If the hook is missed, an underwater vehicle is hauled out by its tether. This post takes that pull. Heights are in mm above its foot.

- The foot stands on a steel plate under the chassis. An M10 stud comes up through the plate and enters the post by 15.
- From 0 to 76 the post is held in a plastic boss, 46 wide, with a 25 bore. A 6.6 cross hole runs through the boss at 52.
- An 8 mm shackle, jaw 16, must pivot at 196, clear of a cover whose top is at 179. The shackle's pin lies athwartships, as does the cross hole.
- The opening in the cover begins 19 ahead of the post's axis.
- Loads at the shackle: 1,700 N at 41° from upright, toward the stern, or 450 N straight aft. The tether may also twist the post.
- Permanently in sea water, 40 a year.

Bending decides the diameter. The 1,700 N pull has 1,115 N aft, acting 120 mm above the boss: 134 N m. A 25 mm bar, skimmed to 24.8 mm where it leaves the boss, has a section of 1,497 mm³ there, so it sees 89 MPa, plus 3 MPa of tension. Stainless 316 yields at about 205, which is strong enough, but it must not be used here: in standing sea water it corrodes in crevices, and the 0.1 mm gap round the post in its boss is one, right up to where the post is bent most. The post must be made of super duplex stainless 1.4410, to the same sizes. That yields at about 530 and stands the sea without a coating.

Bright bar of that size needs little turning. The lower 78 mm is skimmed to 24.8 mm to slide into the boss, and a small cone leads back to full size.

The head is milled to 15 mm, which leaves 0.5 mm each side in the shackle's jaw. An 8.5 mm hole takes its pin, with 8 mm of steel above it. A 6.6 mm cross hole at 52 mm lets a bolt stop the post from turning. It runs athwartships, close to the neutral axis, and hardly weakens the post. The foot is tapped M10, 20 mm deep.

The model, in CadQuery:

```python
"""Tether post. Stands on the load plate; the tether's shackle is bolted to its head."""

import cadquery as cq

CLEAR = {3: 3.4, 4: 4.5, 5: 5.5, 6: 6.6, 8: 9, 10: 11}  # ISO 273 medium
CHASSIS_Z = 298
DECK_Z = 374
ANCHOR_Z = 494
SHACKLE_JAW = 16
ANCHOR_D = 25
ANCHOR_FLATS = SHACKLE_JAW - 1
ANCHOR_BOLT_Z = 350

pin, shank, deck, outer = ANCHOR_Z - CHASSIS_Z, ANCHOR_D / 2 - 0.1, DECK_Z - CHASSIS_Z + 2, ANCHOR_D / 2

post = (
    cq.Workplane("XZ")
    .polyline([(0, 0), (shank, 0), (shank, deck), (outer, deck + 1), (outer, pin + outer), (0, pin + outer)])
    .close()
    .revolve(360, (0, 0, 0), (0, 1, 0))
    .faces("<Z").edges().chamfer(1)
    .faces(">Z").edges().fillet(6)
)

flat_x = (ANCHOR_FLATS / 2 + ANCHOR_D) / 2
flats = (
    cq.Workplane("XY", origin=(0, 0, pin - outer))
    .pushPoints([(flat_x, 0), (-flat_x, 0)])
    .rect(ANCHOR_D - ANCHOR_FLATS / 2, 2 * outer)
    .extrude(2 * outer)
)
pin_hole = cq.Workplane("YZ").center(0, pin).circle(8.5 / 2).extrude(outer, both=True)
bolt_hole = (
    cq.Workplane("YZ")
    .center(0, ANCHOR_BOLT_Z - CHASSIS_Z)
    .circle(CLEAR[6] / 2)
    .extrude(outer, both=True)
)
foot_hole = cq.Workplane("XY").circle(10 / 2).extrude(23)

result = post.cut(flats).cut(pin_hole).cut(bolt_hole).cut(foot_hole)
```
